A loop of cables winds and unwinds behind a swinging motor, and this part holds the loop's fixed end. It stands on a 5 mm steel wall that has an 8.3 mm hole for it. Measured from the wall's inner face, the motor reaches to 94 mm and the box's lid begins at 136. The cables are gripped by a plastic clip, 13.4 mm high, which is held by an M5 screw on the free end. Allow for a sideways pull of 20 N at the middle of the clip, reversing with each swing. The box is dry inside, and the wall is painted after welding. Thirty a year.

Length comes first. The clip has to lie beyond the motor at 94 mm and under the lid at 136. A post of 120 mm puts the clip's top at 133.4 and leaves 2.6 mm.

The body is 12 mm in diameter, which leaves ample wall round the M5 thread, 9 mm deep, in its end. At the other end it is turned down to a stud of 8 mm, 5 long, which fills the wall's thickness. The shoulder sets the post square while it is welded.

The pull acts 127 mm from the wall. It bends the stud, the thinnest section, with 20 x 127 / 50 = 51 N/mm², even if the shoulder gives no help. The bar bears that, but the pull reverses, and a range of 102 is too much for a weld on the stud alone over millions of swings. So the post is welded all round its shoulder, on the wall's inner face, with a fillet of 3 mm. The fillet's throat of 2.1 mm has a section modulus of about π x 12² x 2.1 / 4 = 238 mm³ and sees 2540 / 238 = 11 N/mm². That is a range of 21, where such a weld bears about 36 for two million swings. It also shuts the hole.

S235 bar welds to the wall without special care, and turning and tapping it is a short job.

The model, in FreeCAD:

```python
"""Loop post."""

import FreeCAD as App
import Part
from FreeCAD import Vector

NZ = Vector(0, 0, -1)
PITCH = {5: 0.8}


def turned(profile):
    """Revolves corners (diameter, z) about the z axis."""
    points = [Vector(d / 2, 0, z) for d, z in profile]
    face = Part.Face(Part.makePolygon(points + points[:1]))
    return face.revolve(Vector(0, 0, 0), Vector(0, 0, 1), 360)


def stepped(start, steps, bore=0, edge=0.5):
    """The profile of a shaft from steps (diameter, end), with both ends chamfered."""
    profile, z = [], start
    for d, end in steps:
        profile, z = profile + [(d, z), (d, end)], end
    first, last = steps[0][0], steps[-1][0]
    return [(bore, start), (first - 2 * edge, start), (first, start + edge), *profile[1:-1], (last, z - edge), (last - 2 * edge, z), (bore, z)]


def tapped(place, along, d, depth):
    """A tapped hole to cut. The drill goes two pitches deeper than the tap."""
    pitch = PITCH[d]
    thread = Part.makeCylinder(d / 2, depth, place, along)
    drill = Part.makeCylinder(round(d - pitch, 1) / 2, depth + 2 * pitch, place, along)
    return thread.fuse(drill).removeSplitter()


POST_D = 12
POST_STUD = (8, 10.5)
BOX_PLATE_T = 5
LOOP_POST_LENGTH = 120


def post_tap(length):
    return tapped(Vector(0, 0, length), NZ, 5, 9)


def post_profile(stud_end, length):
    return stepped(stud_end, [(POST_STUD[0], 0), (POST_D, length)])


post = turned(post_profile(-BOX_PLATE_T, LOOP_POST_LENGTH))
post = post.cut(post_tap(LOOP_POST_LENGTH))

result = post.removeSplitter()
Part.show(result)
```
